We need the operator-side wall of a conveyor trough that also holds up the hopper's edge. Sizes are in mm: x from the belt's middle, z from the trough's underside.

The floor, 3 thick, reaches x = 209. Two chain rails, 4 thick, meet the wall's inner face there, with their undersides at z = 44 and 113. The hopper's ledge is a 2 mm sheet with its underside at z = 267 and its outer edge at x = 287; it needs support along that edge. The end walls are 3297 apart.

Emulsion stands up to z = 204. The wall bears 700 N per metre, its half of trough, belt and liquid. Outriggers support it from 1700 to 2230 behind the front end; the rest overhangs to the rear. A lathe casting hangs down to z = 295, and the bay ends at x = 350. Yearly need: 200.

S235 sheet, 3 thick, is laser-cut and bent to one profile 3297 long, then welded in and painted. A single sheet from floor to ledge has no lengthwise seam of its own to leak below the liquid's level.

The lowest 132 stand upright, so both chain rails meet a square face; the upper one ends at 117. Above that the wall leans out at 33° from upright until its outer face is at x = 287. Had it gone straight up, the 2 mm ledge would overhang it by 75. The lean also lets liquid drain back into the trough. The last 16 are upright again and meet the ledge squarely at its edge. Both bends have an inside radius of 6.

Behind the outriggers 1067 overhang: 0.7 N/mm × 1067² / 2 = 398,000 Nmm. The upright strip alone has 3 × 132² / 6 = 8710 mm³, which gives 46 MPa, so 3 mm is enough.

CAD program (OpenSCAD, mm):

```openscad
// Near trough wall. Flares out under the hopper's ledge.

$fn = 96;

SHEET = 3;
HALF = 212;  // half of the width outside
BASE_Z = 140;  // underside of the trough
TROUGH_Y = 1040;  // the open trough begins
TAIL_END = 4340;
HOPPER_NEAR = 287;
HOPPER_T = 2;
FLARE_Z = [274, 388];
FLARE_R = 6;  // inside radius of the bends
LEDGE_Z = 409;

TROUGH_RUN = [TROUGH_Y, TAIL_END - SHEET];

// The flare's lean from upright, and the centres of its two bends in (x, z)
lean = atan2(HOPPER_NEAR - HALF, FLARE_Z[1] - FLARE_Z[0]);
outer_r = FLARE_R + SHEET;
low_bend = [HALF + FLARE_R, FLARE_Z[0] - FLARE_R * tan(lean / 2)];
high_bend = [HOPPER_NEAR - outer_r, FLARE_Z[1] + outer_r * tan(lean / 2)];

function arc(centre, r, from, to) =
    let (steps = ceil($fn * abs(to - from) / 360))
    [for (i = [0:steps])
        let (angle = from + (to - from) * i / steps)
        centre + r * [cos(angle), sin(angle)]];

// The section of the folded sheet, in (x, z)
module section() {
    polygon(concat(
        [[HALF, BASE_Z]],
        arc(low_bend, FLARE_R, 180, 180 - lean),
        arc(high_bend, outer_r, -lean, 0),
        [[HOPPER_NEAR, LEDGE_Z - HOPPER_T], [HOPPER_NEAR - SHEET, LEDGE_Z - HOPPER_T]],
        arc(high_bend, FLARE_R, 0, -lean),
        arc(low_bend, outer_r, 180 - lean, 180),
        [[HALF - SHEET, BASE_Z]]
    ));
}

module wall() {
    translate([0, TROUGH_RUN[1], 0])
        rotate([90, 0, 0])
            linear_extrude(TROUGH_RUN[1] - TROUGH_RUN[0])
                section();
}

wall();
```
